We need the removable front cover over an outdoor robot's left track, 25 a year, painted. Measured outward from the hull wall, back from its front edge and up from the hull's underside: the next cover begins 114 back, flat at 170 up and falling to 143 at its outer side, 75 out, with a tongue that takes a small screw at 40 out, 102 back; a 5 mm side panel closes the outer face; a guard reaches 38.5 up from 20 to 58 out, higher beside, joined by an M4 screw at 7 out, 51 up; a tray's flank runs from 28 out at 12 ahead to 17 out at 93 back, and behind it a deck's edge stands 8.5 out. A bracket takes an M5 screw lengthwise at 50 out, 95 up, on a face 39.5 ahead, and 80 N of push. The belt, 15 to 65 out, turns at a 63 mm radius about an axis 33 back, 37 up. An inset, 36 by 14 and 1.2 thick, is glued into the outer slope at 66.5 out, 17 back. Stay within 50 ahead.

The cap is a faceted shell, 2.5 mm thick, that carries on the next cover's flat top and outer slope and runs down to the guard. The creases between the facets stiffen the thin wall. The front wall's inside is 41.5 mm ahead of the edge and the tread comes to 30, so 11 mm stay free for mud. Beyond the outer crease the wall slants back: at the belt's outer edge its inside is 34.7 ahead where the tread comes to 28.5, so only 6 mm stay free there.

The M5 head is sunk 2 mm. Behind it a boss bears straight on the bracket, so a push of 80 N on it goes into the bracket and doesn't bend the shell. A push beside it does: at a free corner of the flat wall, 80 N makes about 40 N mm on each mm of width, or 40 × 6 / 2.5² = 38 MPa, not far below the 45 or so that PA12 bears. At the lower inner corner a lug, 8 mm wide and 4.3 mm thick, reaches behind the guard and takes an M4 insert; it keeps the two thin edges in line. The small screw at the rear does the same with the tongue.

Gaps to the neighbours are 0.5 mm, round the side panel's edge 0.85 mm and beside the deck 1 mm, which hides sintering tolerance. PA12 is sintered because lug, boss and facets would need a mould with slides, for 25 a year.

The part in build123d (millimetres):

```python
"""Left front cap.

x runs outward, y back and z up. The hull's wall is at x = 90, its front edge at y = -158 and its underside at z = 20.
"""

import math
from functools import cache
from build123d import *

ADD, CUT, KEEP = Mode.ADD, Mode.SUBTRACT, Mode.INTERSECT
PLAN, SIDE, FRONT = Plane.XY, Plane.YZ, Plane.XZ  # outlines in (x, y), (y, z) and (x, z); FRONT's depth runs toward -y
WALL = 2.5
SEAM = 0.5
CLEAR = {2.2: 2.5, 2.5: 2.8, 2.9: 3.3, 3: 3.4, 4: 4.5, 5: 5.5, 6: 6.6}  # clearance holes
HEAD_RECESS, RECESS_DEEP, BOSS_DEEP = 11.5, 2, 4.5  # the covers' sunk M5 button heads
HALF_W = 165
PANEL_T = 5
TRAY_Z = 140.5
COVER_TOP, COVER_SPLIT, CAP_FOOT = 190, -44, 59
COVER = [(-202, 51), (318, 51), (318, 114), (307, 157), (273, COVER_TOP), (COVER_SPLIT, COVER_TOP), (-183, 150), (-202, 128)]
COVER_X = (91, 110, 148, HALF_W)  # inner edge, inner crease, outer crease, side
COVER_EDGE = 99.5  # inner edge beside the deck
OUTER_BEVEL, INNER_BEVEL = (0, 0, 0, 0, 27, 22, 16, 14), (0, 0, 0, 0, 0, 0, 14, 18)  # by edge of COVER
CAP_SCREW = (140, 115)
GUARD_FACE = [(85, 40), (170, 40), (170, 93), (148, CAP_FOOT - SEAM), (110, CAP_FOOT - SEAM), (110, 77), (85, 91)]
GUARD_PLATE_T = 2
COVER_INSET, INSET_T, INSET_Y = (36, 14), 1.2, -141
CREASE_SEAM = 0.8  # wide and deep
TRAY_HALF = [(75, -175), (118, -170), (107, -64.5), (99.5, -64.5), (79.5, -79)]


def whole(half):
    """An outline from its +x half."""
    return [*half, *[(-x, y) for x, y in reversed(half)]]


def box(x0, y0, x1, y1):
    return [(x0, y0), (x1, y0), (x1, y1), (x0, y1)]


def inset(outline, by):
    """An anticlockwise outline with each edge moved inward, all by one size or each by its own."""
    lines = []
    for k, (a, b) in enumerate(zip(outline, outline[1:] + outline[:1])):
        nx, ny = (a[1] - b[1]) / math.dist(a, b), (b[0] - a[0]) / math.dist(a, b)
        lines.append((nx, ny, nx * a[0] + ny * a[1] + (by[k] if isinstance(by, (list, tuple)) else by)))
    return [((c * e - f * b) / (a * e - d * b), (a * f - d * c) / (a * e - d * b)) for (a, b, c), (d, e, f) in zip(lines[-1:] + lines[:-1], lines)]


def aim(at, way, across=None):
    """A place whose z points along way."""
    return Location(Plane(at, x_dir=across, z_dir=way))


def sunk(places, deep):
    return [place * Pos(0, 0, -deep) for place in places]


def outline_sketch(plane, outline, radius=0):
    with BuildSketch(plane) as sketch:
        Polygon(*outline, align=None)
        if radius:
            fillet(vertices(), radius)
    return sketch.sketch


def prism(plane, outline, start, end, mode=ADD, radius=0):
    """Extrudes an outline from start to end along the plane's normal."""
    extrude(outline_sketch(plane.offset(start), outline, radius), end - start, dir=plane.z_dir, mode=mode)


def faceted(plane, sections, mode=ADD):
    """Lofts flat facets through (height, outline) sections."""
    loft([outline_sketch(plane.offset(height), outline).face() for height, outline in sections], ruled=True, mode=mode)


def rounds(places, d, start, end, mode=ADD):
    """A boss or a hole on the z axis of each place."""
    add([Solid.make_cylinder(d / 2, end - start, Plane(place).offset(start)) for place in places], mode=mode)


def holes(places, d, deep, above=0.0):
    rounds(places, d, -deep, above, CUT)


def slot(plane, a, b, wide, start, end, mode=CUT):
    with BuildSketch(plane.offset(start)) as sketch:
        SlotCenterPoint(((a[0] + b[0]) / 2, (a[1] + b[1]) / 2), b, wide)
    extrude(sketch.sketch, end - start, dir=plane.z_dir, mode=mode)


def sunk_heads(seats):
    """Bosses and counterbores in a cover, for M5 button heads that bear on these seats."""
    rounds(seats, HEAD_RECESS + 3, RECESS_DEEP - BOSS_DEEP, 0.5)
    holes(seats, HEAD_RECESS, 0, 6)
    holes(seats, CLEAR[5], 12)


SIDE_OUTLINE = inset(COVER, OUTER_BEVEL)


def on_facet(a, b, c):
    """The plane of a cover's facet through three of its corners, anticlockwise seen from outside, with x from a to b."""
    a, b, c = Vector(a), Vector(b), Vector(c)
    return Plane(a, x_dir=b - a, z_dir=(b - a).cross(c - a))


def point_of(plane, **given):
    """A place on a slanted plane, from two of its coordinates."""
    free = next(k for k, name in enumerate("xyz") if name not in given)
    at, normal = [given.get(name, 0) for name in "xyz"], list(plane.z_dir)
    at[free] = (plane.origin - Vector(*at)).dot(plane.z_dir) / normal[free]
    return aim(at, plane.z_dir, plane.x_dir)


SLOPE_BEVEL = on_facet((COVER_X[2], *COVER[5]), (COVER_X[2], *COVER[6]), (HALF_W, *SIDE_OUTLINE[6]))
SLOPE = on_facet((COVER_X[1], *COVER[5]), (COVER_X[1], *COVER[6]), (COVER_X[2], *COVER[6]))
INNER_CORNER = on_facet((COVER_X[1], *COVER[0]), (COVER_X[1], *COVER[7]), (COVER_X[0], *inset(COVER, INNER_BEVEL)[0]))
CAP_SEAT = aim((CAP_SCREW[0], COVER[0][0] + RECESS_DEEP, CAP_SCREW[1]), (0, -1, 0))
GUARD_SEAT = point_of(INNER_CORNER, x=97, z=71) * Pos(0, 0, GUARD_PLATE_T - 1)
SLOPE_SEAT = point_of(SLOPE, x=130, y=-56) * Pos(0, 0, -0.8)
INSET_PLACE = point_of(SLOPE_BEVEL, x=156.5, y=INSET_Y) * Pos(0, 0, -INSET_T)


@cache
def cover_skin():
    """The faceted shell over the left track, from which top cover, front cap and guard are cut."""
    across = lambda bevel, wide: [-5, *[b + WALL * math.hypot(1, b / wide) for b in bevel[1:]]]
    inner, crease, outer, side = COVER_X
    with BuildPart() as skin:
        faceted(SIDE, [(inner, inset(COVER, INNER_BEVEL)), (crease, COVER), (outer, COVER), (side, SIDE_OUTLINE)])
        room = inset(COVER, [-5, *[WALL] * 7])
        faceted(SIDE, [(inner, inset(COVER, across(INNER_BEVEL, crease - inner))), (crease + 1, room), (outer - 1.5, room), (side, inset(COVER, across(OUTER_BEVEL, side - outer)))], CUT)
        prism(SIDE, inset(SIDE_OUTLINE, [-5, -1, -1, -1, -0.6, -0.6, -0.6, -0.6]), side - PANEL_T - SEAM, side + 1, CUT)
    return skin.part


@cache
def front_cap():
    with BuildPart() as cap:
        add(cover_skin())
        prism(PLAN, [(85, -210), (170, -210), (170, COVER_SPLIT - SEAM / 2), (COVER_EDGE, COVER_SPLIT - SEAM / 2), (COVER_EDGE, -170), (85, -170)], 0, COVER_TOP, KEEP)
        prism(FRONT, inset(GUARD_FACE, -SEAM), 160, 210, CUT)
        prism(PLAN, inset(whole(TRAY_HALF), -SEAM), TRAY_Z - 30, COVER_TOP, CUT)
        prism(Plane(GUARD_SEAT), box(-5, -4, 28, 4), -6, -1.7)  # lug that ties the cap's corner to the guard
        holes(sunk([GUARD_SEAT], 1.5), 5, 6)
        sunk_heads([CAP_SEAT])
        prism(Plane(INSET_PLACE), inset(box(-COVER_INSET[0] / 2, -COVER_INSET[1] / 2, COVER_INSET[0] / 2, COVER_INSET[1] / 2), -0.4), 0, 3, CUT, radius=1.4)
        for a, b in zip([(COVER[0][0], CAP_FOOT), COVER[7], COVER[6]], [COVER[7], COVER[6], (-172, 153)]):  # seam along the inner crease; beside the guard it runs out into the cap's edge
            slot(SIDE, a, b, 2 * CREASE_SEAM, COVER_X[1] + SEAM, COVER_X[1] + SEAM + CREASE_SEAM)
    return cap.part


with BuildPart() as cap:
    add(front_cap())
    holes([SLOPE_SEAT], 5, 0, 3)
    holes([SLOPE_SEAT], CLEAR[2.2], 4)

result = cap.part
```
